- Holds down a guide rail 662 mm long from inside an aluminium channel that can't be reached from below.
- The rail has 17 holes of 3.5 mm, 40 mm apart, centred on its length. M3 screws reach 4.5 mm below its underside.
- Channel under the rail: 3.4 mm opening, lips 1.5 mm thick, then a space 6.4 wide and 3.8 deep, open at both ends and 670 long. The space's inside corners and the lips' lower edges have 0.4 mm radii.
- During assembly the rail must be able to shift 0.45 mm to either side before its screws are tightened.
- A runner pulls up on the rail with 1 kN at starts and stops, and with about 3 kN in a rare end-stop hit.
- Dry indoor air. One per axis, 400 a year.

Seventeen loose nuts in a channel would each have to be found with a screw. One strip slides in once and brings every thread to its place.

I use bright S235 flat, 6 × 3 mm, sawn to the rail's 662 mm, then drilled and tapped M3 right through in a jig at 40 mm pitch, and zinc plated. Standard flat needs no work on its faces; only its two upper long edges are chamfered 0.4 mm, before plating, and the strip goes in with them toward the lips.

The 3 mm thickness gives six turns of M3 thread, and the screws end level with the strip's underside, 0.8 mm above the channel's floor. The 6 mm width reaches 1.3 mm under each lip. It also leaves 0.2 mm of play a side, which with the 0.25 mm in the rail's holes makes the 0.45 mm of float.

With sharp edges the strip couldn't keep that play when it is tightened: the lips are flat only to 2.8 mm from the middle, and the edges, at 3 mm or at 3.2 mm when shifted, would ride on the corner radii and push it back. The 0.4 mm chamfers clear the radii even at full shift; the strip bears flat on 0.5 mm of each lip when centred, and on 0.3 and 0.7 mm at full shift.

The model, in FreeCAD:

```python
"""Inner nut strip; z = 0 is its top, which lies 1.5 mm below the rail's underside."""

import FreeCAD as App
import Part
from FreeCAD import Vector

RAIL_L = 662
RAIL_15 = (15, 10, 40, 17)
STRIP_W, STRIP_T = 6, 3  # nut strips
STRIP_CHAMFER = 0.4  # clears the radii beside the channel's lips


def bore(d, depth, location):
    """A hole from the given location, down z."""
    return Part.makeCylinder(d / 2, depth, location, Vector(0, 0, -1))


def rail_holes(rail):
    *_, pitch, count = rail
    return [(k - (count - 1) / 2) * pitch for k in range(count)]


rail = RAIL_15

strip = Part.makeBox(RAIL_L, STRIP_W, STRIP_T, Vector(-RAIL_L / 2, -STRIP_W / 2, -STRIP_T))
upper = [e for e in strip.Edges if abs(e.Length - RAIL_L) < 1e-6 and abs(e.CenterOfMass.z) < 1e-6]
strip = strip.makeChamfer(STRIP_CHAMFER, upper)  # the two upper long edges
strip = strip.cut([bore(3, STRIP_T, Vector(x, 0, 0)) for x in rail_holes(rail)])

result = strip
Part.show(result)
```
